Between the spinning disks of a disk drive, the air must be kept calm so that the heads stay on track. This part sits in each of the two gaps, at 7,200 rpm. Positions are from the spindle's axis.

- Disks: 95 mm across, 1.27 thick, at 4 mm pitch. Keep at least 0.4 from their faces.
- It stands on three seats 0.5 above the lower disk, at radius 51.5 and angles 41°, −47° and 216°.
- The next part stands on it, 4 mm above those seats. One M2 screw at each seat clamps the pile with 200 N.
- Clear the case's walls: a round well of radius 48.2 about the disks and, in the pockets at the seats, flats at x ±47.4 and others as near as 3.2 to the screws' axes. Clear also a steel leg at x 38.6 to 46.6 and y 39.5 to 42, and an arm that pivots at (14.5,55.6), tapers from 16 to 4.6 wide, reaches 52 and points between 193° and 234°.
- A filter, 19 × 1.6, stands at (−30.6, −40.3), turned −41°.
- Air to 55 °C; no loose particles.
- 4,000,000 a year.

The gap between disks is 2.73 mm. A 1.75 mm plate flat on the given seats would leave 0.5 below and 0.48 above. That is only 0.08 over the 0.4 asked, and a glass-filled crescent this wide can warp by more. So the plate is 1.3 thick and stands on three feet, 0.2 high. That leaves 0.7 below and 0.73 above, or 0.3 for warp on either side, and the plate still fills nearly half the gap. The first mouldings must be clamped at their bosses and measured. If the blade strays by more than 0.3, the mould must be corrected before the part is used.

I mould it in PPS with 40 % glass, which stays stiff and true when warm. One side lies on the parting and is flat but for the feet; the other carries three bosses, 2.5 high, that bring the next part up to exactly 4 mm. They replace loose spacers. Each boss is 5.4 mm across with 1° of draft and a 2.4 hole, which widens to 2.47 at the top. The 200 N of its screw presses on about 17 mm², or 12 MPa. The plate's edges, the filter's notch and the holes have 0.5° of draft, for straight walls can scuff and shed particles as the part is ejected. They open away from the parting, so the plate is nowhere wider than at its underside.

The blade is a crescent from radius 32.3 to 47.3, nearly to the disk's edge. It covers about 220° of the rim, and the rest is open for the arm. On both sides of that opening the blade's inner corner is rounded. Three tabs reach out to the screws, and one is notched for the filter.

CAD program (CadQuery, mm):

```python
"""Separator. The origin is on the spindle's axis, level with the seats.

SPINDLE and FILTER_AT are measured from the middle of the case.
"""

from math import cos, radians, sin
import cadquery as cq

SPINDLE = cq.Vector(0, -22.6, 0)
PITCH = 4
DAMPER_IN = 32.3
DAMPER_OUT = 47.3
DAMPER_SCREW_R = 51.5
DAMPER_ANGLES = (41, -47, 216)
DAMPER_OPENING = [(23.5, 52), (-55, 52), (-55, -40), (-31, -4), (0, 0), (6.8, 26.5)]
DAMPER_TIPS = [((8, 31), 5), ((-32, -5), 3)]
DAMPER_TABS = [[(23, 40, 0), (27.5, 41.3, 2), (35, 37.2, 3), (41, 38.5, 2), (46.8, 38.5, 1), (46.8, 35.3, 1.5), (41, 31.3, 3), (38, 26, 0), (33, 30, 0)],
               [(36.5, -28, 0), (42, -34, 2), (35.2, -41.8, 2), (29, -36, 0)],
               [(-41.3, -21, 0), (-45, -25, 3), (-45, -32, 3), (-38, -37.6, 1), (-33.3, -32, 0)]]
SEPARATOR_T, SEPARATOR_BOSS_D = 1.3, 6
FOOT_H = 0.2  # lifts the plate to the middle of the gap, with 0.3 for warp on either side
DRAFT = sin(radians(0.5)) / cos(radians(0.5))  # slope of the plate's edges, the notch, the holes and the feet
FILTER_AT = cq.Vector(-30.6, -62.9, 0)
FILTER_ANGLE = -41
FILTER = (19, 1.6, 9)
M2_HOLE = 2.2


def polar(radius, angle):
    return (radius * cos(radians(angle)), radius * sin(radians(angle)))


DAMPER_HOLES = [polar(DAMPER_SCREW_R, a) for a in DAMPER_ANGLES]


def round_corner(body, x, y, radius):
    """Round the upright edge of the sheet nearest to (x, y)."""
    nearest = cq.selectors.NearestToPointSelector((x, y, SEPARATOR_T / 2))
    return body.edges("|Z").edges(nearest).fillet(radius)


def moved_in(corners, inset):
    """The corners (x, y) of an outline once each of its edges has moved in by inset."""
    points = [cq.Vector(c[0], c[1], 0) for c in corners]
    after = points[1:] + points[:1]
    if sum(a.cross(b).z for a, b in zip(points, after)) < 0:  # the corners run clockwise
        inset = -inset
    moved = []
    for a, b, c in zip(points[-1:] + points, points, after):
        u, v = (b - a).normalized(), (c - b).normalized()
        moved.append((b + (v - u) * (inset / u.cross(v).z)).toTuple()[:2])
    return moved


def rounded(corners, inset):
    """A sheet through corners (x, y, radius), with its edges moved in by inset."""
    body = cq.Workplane("XY").polyline(moved_in(corners, inset)).close().extrude(SEPARATOR_T)
    for x, y, radius in corners:
        if radius:
            body = round_corner(body, x, y, radius)
    return body


def crescent(inset):
    """The blade, open where the arm swings, with its edges moved in by inset."""
    opening = cq.Workplane("XY").polyline(moved_in(DAMPER_OPENING, -inset)).close().extrude(SEPARATOR_T)
    blade = (
        cq.Workplane("XY")
        .circle(DAMPER_OUT - inset)
        .circle(DAMPER_IN + inset)
        .extrude(SEPARATOR_T)
        .cut(opening)
    )
    for tip, radius in DAMPER_TIPS:
        blade = round_corner(blade, *tip, radius)
    return blade


def outline(inset):
    """The plate's underside as a face, with all its edges moved in by inset."""
    sheet = crescent(inset)
    for tab in DAMPER_TABS:
        sheet = sheet.union(rounded(tab, inset))
    filter_slot = (
        cq.Workplane("XY")
        .box(FILTER[0] + 0.6 + 2 * inset, 2 + 2 * inset, SEPARATOR_T, centered=(True, True, False))
        .edges("|Z")
        .fillet(0.9)
        .rotate((0, 0, 0), (0, 0, 1), FILTER_ANGLE)
        .translate(FILTER_AT - SPINDLE)
    )
    return sheet.cut(filter_slot).faces("<Z").val()


def drafted(low, high):
    """A solid between two like faces, with a sloping wall from each edge to its fellow."""
    walls = []
    for edge in low.Edges():
        fellow = min(high.Edges(), key=lambda e: (e.Center() - edge.Center()).Length)
        walls.append(cq.Face.makeRuledSurface(edge, fellow))
    return cq.Solid.makeSolid(cq.Shell.makeShell([low, high, *walls]))


def cones(low, high, height):
    """A cone at each screw, from radius low at the seat to radius high."""
    return cq.Workplane("XY").newObject(
        [cq.Solid.makeCone(low, high, height, cq.Vector(x, y, 0)) for x, y in DAMPER_HOLES]
    )


top = outline(SEPARATOR_T * DRAFT).translate(cq.Vector(0, 0, SEPARATOR_T))
plate = drafted(outline(0), top).translate(cq.Vector(0, 0, FOOT_H))

boss_r, hole_r = (SEPARATOR_BOSS_D - 0.6) / 2, M2_HOLE / 2 + 0.1
feet = cones(boss_r - FOOT_H * DRAFT, boss_r, FOOT_H)
bosses = (
    cq.Workplane("XY", origin=(0, 0, FOOT_H + SEPARATOR_T))
    .pushPoints(DAMPER_HOLES)
    .circle(boss_r)
    .extrude(PITCH - FOOT_H - SEPARATOR_T, taper=1)
)
holes = cones(hole_r, hole_r + PITCH * DRAFT, PITCH)

result = cq.Workplane("XY").newObject([plate]).union(feet).union(bosses).cut(holes)
```
